This body sits on top of a microscope post and guides the slide that carries the microscope. Measure forward from the post's axis and down from its top; the post is 32 mm in diameter. The slide's dovetail has a 22 mm neck 37.5 mm forward, 60° flanks, and its back 32 mm forward. On that back is a rack with a foot 21 x 2 mm and teeth 8 mm wide, reaching to 25.5 mm forward. The pinion's cross axis is 22 mm forward and 49.5 mm down. The pinion is 9 mm over its teeth, enters from the side, and runs in two bushes with seats 10 mm in diameter and 10 mm long. The slide is 92 mm long and travels 40 mm, its lower end between 56 and 96 mm down. A slot in its right flank needs a fixed 3 mm stop, 34 mm forward and 20 mm down. Slide and microscope weigh 6 N, at most 143 mm forward. Play must be adjustable. Sixty a year.

The post's bore is blind: 70 mm deep under a 6 mm roof that rests on the post. With the M6 lock screw loose, the body can swing but not drop.

A height of 76 mm keeps at least 62 mm of the slide engaged at both ends of its travel. The overhang of 6 N × 106 mm from the dovetail then presses with only about 636/62 = 10 N at its ends.

The dovetail has 0.03 mm of play, and 2.1 mm of room on one side for a gib with three M3 screws, 30 mm apart. An M3 thread on the other side takes the stop.

One 10 mm bore right through passes the pinion and seats both bushes in line. It comes within 1 mm of the post's bore at the middle, but the bushes sit in the outer 10 mm of the 47 mm width, where the wall is over 5 mm. Straight bores and channels suit milling from 6061-T6.

The model, in FreeCAD:

```python
"""Focus body. The post's axis is at x = 0, y = 103.5 and its top at z = 330; forward is -y, and up is +z."""

import FreeCAD as App
import Part
from FreeCAD import Vector
from math import radians, sqrt, tan

X, Y, Z = Vector(1, 0, 0), Vector(0, 1, 0), Vector(0, 0, 1)


def both(size, middle=0):
    return middle - size / 2, middle + size / 2


GAP = 0.3  # between sliding plates
DOVETAIL = 60
GIB_ROOM = 2.1
POST_Y = 103.5
POST_D = 32
POST_TOP = 330
POST_LOCK_Z = 290
FOCUS_W, FOCUS_FRONT, FOCUS_UNDER, FOCUS_TOP = 47, 66, 260, 336
FOCUS_Y, FOCUS_Z = 81.5, 280.5
FOCUS_STOP = (3, 12)
FOCUS_STOP_Y = 69.5
FOCUS_STOP_Z = 310
FOCUS_GIB_Z, FOCUS_PLAY = (FOCUS_UNDER + FOCUS_TOP) / 2, 0.03
FOCUS_GIB_SCREWS = (3, (-30, 0, 30))  # from the body's front, and along the gib
SLEEVE_SEAT_D = 10
SLIDE_BACK = 71.5
SLIDE_NECK = 22
FOCUS_RACK_W, RACK_FOOT_W, RACK_FOOT_T = 8, 21, 2


def block(xs, ys, zs):
    size = [abs(b - a) for a, b in (xs, ys, zs)]
    return Part.makeBox(*size, Vector(min(xs), min(ys), min(zs)))


def rod(at, along, d, length):
    return Part.makeCylinder(d / 2, length, Vector(*at), along)


def spread(depth):
    """How far a dovetail's flank leans out over a depth."""
    return depth / tan(radians(DOVETAIL))


def focus_flank(y):
    """Half the width of the focus slide's dovetail at y."""
    return SLIDE_NECK / 2 + spread(y - FOCUS_FRONT)


def focus_dovetail(play=0, gib_room=0):
    neck = FOCUS_FRONT - GAP
    corners = [(focus_flank(y) + play, y) for y in (neck, SLIDE_BACK)]
    corners += [(-focus_flank(y) - play - gib_room, y) for y in (SLIDE_BACK, neck)]
    points = [Vector(x, y, FOCUS_UNDER) for x, y in corners]
    return Part.Face(Part.makePolygon(points + points[:1]))


def body_outline(half, radius):
    """The body from above: rounded front corners and a half round back."""
    def at(x, y):
        return Vector(x, y, FOCUS_UNDER)

    front, inner = FOCUS_FRONT, half - radius
    bulge = radius * (1 - 1 / sqrt(2))
    curves = [
        Part.LineSegment(at(-inner, front), at(inner, front)),
        Part.Arc(at(inner, front), at(half - bulge, front + bulge), at(half, front + radius)),
        Part.LineSegment(at(half, front + radius), at(half, POST_Y)),
        Part.Arc(at(half, POST_Y), at(0, POST_Y + half), at(-half, POST_Y)),
        Part.LineSegment(at(-half, POST_Y), at(-half, front + radius)),
        Part.Arc(at(-half, front + radius), at(-half + bulge, front + bulge), at(-inner, front)),
    ]
    return Part.Face(Part.Wire([curve.toShape() for curve in curves]))


half, (screw_depth, screws) = FOCUS_W / 2, FOCUS_GIB_SCREWS
height = Z * (FOCUS_TOP - FOCUS_UNDER)

body = body_outline(half, 1).extrude(height)
body = body.makeChamfer(0.6, [e for e in body.Edges if e.CenterOfMass.z > FOCUS_TOP - 0.01])

cuts = [
    focus_dovetail(FOCUS_PLAY, GIB_ROOM).extrude(height),
    block(both(RACK_FOOT_W + 2 * GAP), (SLIDE_BACK, SLIDE_BACK + RACK_FOOT_T + GAP), (FOCUS_UNDER, FOCUS_TOP)),
    block(both(FOCUS_RACK_W + 1), (SLIDE_BACK, FOCUS_Y - 3), (FOCUS_UNDER, FOCUS_TOP)),
    rod((0, POST_Y, FOCUS_UNDER), Z, POST_D, POST_TOP - FOCUS_UNDER),
    rod((-half, FOCUS_Y, FOCUS_Z), X, SLEEVE_SEAT_D, FOCUS_W),
    rod((0, POST_Y, POST_LOCK_Z), Y, 6, half + 1),  # out through the round back
]
cuts += [rod((-half, FOCUS_FRONT + screw_depth, FOCUS_GIB_Z + z), X, 3, 12) for z in screws]
cuts.append(rod((half, FOCUS_STOP_Y, FOCUS_STOP_Z), -X, *FOCUS_STOP))
for tool in cuts:
    body = body.cut(tool)

result = body.removeSplitter()
Part.show(result)
```
